Design the toothed member that turns the fingers of a prosthetic hand. Angles are about the finger axis, from the palm's direction toward the fingertips, with the fingers 4° short of fully closed.

- Driven by a 12-tooth pinion, module 0.8, profile shift +0.3, 28 mm away at −86°; ratio 58:12.
- Travel: from −4° to +46° (open), with 3° to spare beyond closed.
- Turns with a 6 mm axle.
- A fixed 6 mm pin at radius 15, −84°, must end the opening at +46°.
- A finger plate is clamped on either face by M3 screws at radius 13.5, −28° and +14°. A 4 mm dowel midway between them carries torque.
- The pinion's teeth are 9 mm long.
- Torque: 12.3 N m in each full grip, 16.9 when the hand is forced.
- Packed in grease; 200 a year.

At 16.9 N m the teeth carry 16.9 / 0.0232 = 730 N. On 8 mm of width that is 730 / (8 × 0.8) × 2.4 = about 270 MPa at the root, which calls for steel: 42CrMo4 with induction-hardened teeth.

Only 50° of travel is used, so the part is a sector with 11 of the 58 teeth. The rest of the wheel would be dead mass. The teeth have a shift of −0.3, which balances the pinion's +0.3 and keeps the centres at 28 mm.

An arc slot, 6.4 mm wide, runs round the fixed pin. Its end meets the pin at +46°, where the drive can press with 12.3 / 0.015 = 820 N, so 2.8 mm of steel stands behind it. The slot runs on past the closed position, so the pin never takes force from the grip.

Outline, slot and holes are milled in one set-up, so they share the bore's datum; the teeth are then hobbed on that bore.

CAD program (build123d, mm):

```python
"""Sector."""

import math
from build123d import *

GRIP_SHUT, GRIP_OPEN = -4, 46  # from the pose as drawn: the gloved tips, which touch at -2.8, in a full pinch; and 100 apart
OVERTRAVEL = 3  # the stop slot runs on so far, 6 at the tips, so that play, flex and a worn glove take nothing from the pinch
LEAD_IN = 0.3
SECTOR_MODULE = 0.8
SECTOR_TEETH = 58
SHIFT = 0.3
BACKLASH = 0.05
SECTOR_FIRST_GAP, SECTOR_LAST_GAP = -22.5, -11.5  # in pitches
AXLE_D = 6
SECTOR_WIDE = 8
STOP_R = 15
STOP_ANGLE = -84
STOP_D = 6
STOP_SLOT = 6.4
STOP_WALL = 2.8
HUB_R = 7
BRIDGE_R = 13.5
BRIDGE_ANGLES = [-28, 14]
BRIDGE_LOBE_R = 3.8
BRIDGE_HOLE = 3.2
BRIDGE_DOWEL_D = 4


def toward(origin, distance, angle):
    return origin[0] + distance * math.cos(math.radians(angle)), origin[1] + distance * math.sin(math.radians(angle))


BRIDGE_HOLES = [toward((0, 0), BRIDGE_R, angle) for angle in BRIDGE_ANGLES]
BRIDGE_DOWEL_AT = tuple((a + b) / 2 for a, b in zip(*BRIDGE_HOLES))
FLIP = Rot(180, 0, 0)
DOWN = (Align.CENTER, Align.CENTER, Align.MAX)


def sink(diameter, depth):
    """A hole from each of the current places, down its z axis."""
    Cylinder(diameter / 2, depth, align=DOWN, mode=Mode.SUBTRACT)


def countersink(diameter):
    Cone(0, diameter / 2, diameter / 2, align=DOWN, mode=Mode.SUBTRACT)


def belt(*wheels):
    """The face inside a belt that runs anticlockwise round wheels of (x, y, radius); a negative radius presses from outside."""
    runs = []
    for (x0, y0, r0), (x1, y1, r1) in zip(wheels, [*wheels[1:], wheels[0]]):
        out = math.degrees(math.atan2(y1 - y0, x1 - x0) - math.acos((r0 - r1) / math.hypot(x1 - x0, y1 - y0)))
        runs.append((Vector(toward((x0, y0), r0, out)), Vector(toward((x1, y1), r1, out))))
    edges = []
    for (start, end), (following, _) in zip(runs, [*runs[1:], runs[0]]):
        edges.append(Edge.make_line(start, end))
        if (following - end).length > 1e-6:
            edges.append(Edge.make_tangent_arc(end, end - start, following))
    return Face(Wire(edges))


def tip_radius(module, teeth, shift):
    return module * (teeth / 2 + 1 + shift)


def gear(module, teeth, shift):
    """Involute teeth of 20 degrees, with one tooth on +x."""
    pressure, tip = math.radians(20), tip_radius(module, teeth, shift)
    base, root = module * teeth / 2 * math.cos(pressure), tip - 2.25 * module

    def half_tooth(radius):
        slope = math.acos(min(base / radius, 1))
        at_pitch = (math.pi / 2 + 2 * shift * math.tan(pressure) - BACKLASH / module) / teeth
        return math.degrees(at_pitch + math.tan(pressure) - pressure - math.tan(slope) + slope)

    foot, edges = max(base, root), []
    radii = [foot + (tip - foot) * part for part in (0, 0.12, 0.35, 0.65, 1)]
    for k in range(teeth):
        def spot(radius, angle):
            return Vector(toward((0, 0), radius, 360 * k / teeth + angle))
        for hand in (-1, 1):
            edges.append(Edge.make_spline([spot(r, hand * half_tooth(r)) for r in radii]))
            if root < base:
                edges.append(Edge.make_line(spot(root, hand * half_tooth(root)), spot(base, hand * half_tooth(root))))
        edges.append(Edge.make_three_point_arc(spot(tip, -half_tooth(tip)), spot(tip, 0), spot(tip, half_tooth(tip))))
        edges.append(Edge.make_three_point_arc(spot(root, half_tooth(root)), spot(root, 180 / teeth), spot(root, 360 / teeth - half_tooth(root))))
    face = Face(Wire(edges))
    return face if face.normal_at().Z > 0 else -face


def sector_blank():
    """The sector's outline before its teeth are cut."""
    tip = tip_radius(SECTOR_MODULE, SECTOR_TEETH, -SHIFT)
    first, last = (360 * gap / SECTOR_TEETH for gap in (SECTOR_FIRST_GAP, SECTOR_LAST_GAP))
    with BuildSketch(mode=Mode.PRIVATE) as blank:
        add(belt((0, 0, HUB_R), (*toward((0, 0), STOP_R, STOP_ANGLE - GRIP_OPEN), STOP_SLOT / 2 + STOP_WALL), (*toward((0, 0), tip - 2.5, first), 0),
                 (*toward((0, 0), tip - 2.5, last), 0), *((*hole, BRIDGE_LOBE_R) for hole in BRIDGE_HOLES)))
        with BuildLine():
            rim = CenterArc((0, 0), tip, first, last - first)
            Polyline(rim @ 1, (0, 0), rim @ 0)
        make_face()
    return blank.sketch


def stop_slot():
    """The stop pin meets one end when the hand is wide open; the other end only keeps the sector in mesh while the thumb is off."""
    spare = math.degrees(((STOP_SLOT - STOP_D) / 2 - 0.03) / STOP_R)
    with BuildSketch(mode=Mode.PRIVATE) as slot:
        SlotArc(Edge.make_circle(STOP_R, start_angle=STOP_ANGLE - GRIP_OPEN + spare, end_angle=STOP_ANGLE - GRIP_SHUT + OVERTRAVEL - spare), STOP_SLOT)
    return slot.sketch


def locating_holes():
    """For the axle and the dowel, which both come from below."""
    for spot, diameter in (((0, 0), AXLE_D), (BRIDGE_DOWEL_AT, BRIDGE_DOWEL_D)):
        with Locations(Pos(spot) * FLIP):
            sink(diameter, 20)
            countersink(diameter + 2 * LEAD_IN)


with BuildPart() as sector:
    with BuildSketch():
        add(sector_blank())
        add(gear(SECTOR_MODULE, SECTOR_TEETH, -SHIFT), mode=Mode.INTERSECT)
        add(stop_slot(), mode=Mode.SUBTRACT)
        with Locations(*BRIDGE_HOLES):
            Circle(BRIDGE_HOLE / 2, mode=Mode.SUBTRACT)
    extrude(amount=SECTOR_WIDE)
    locating_holes()

result = sector.part
```
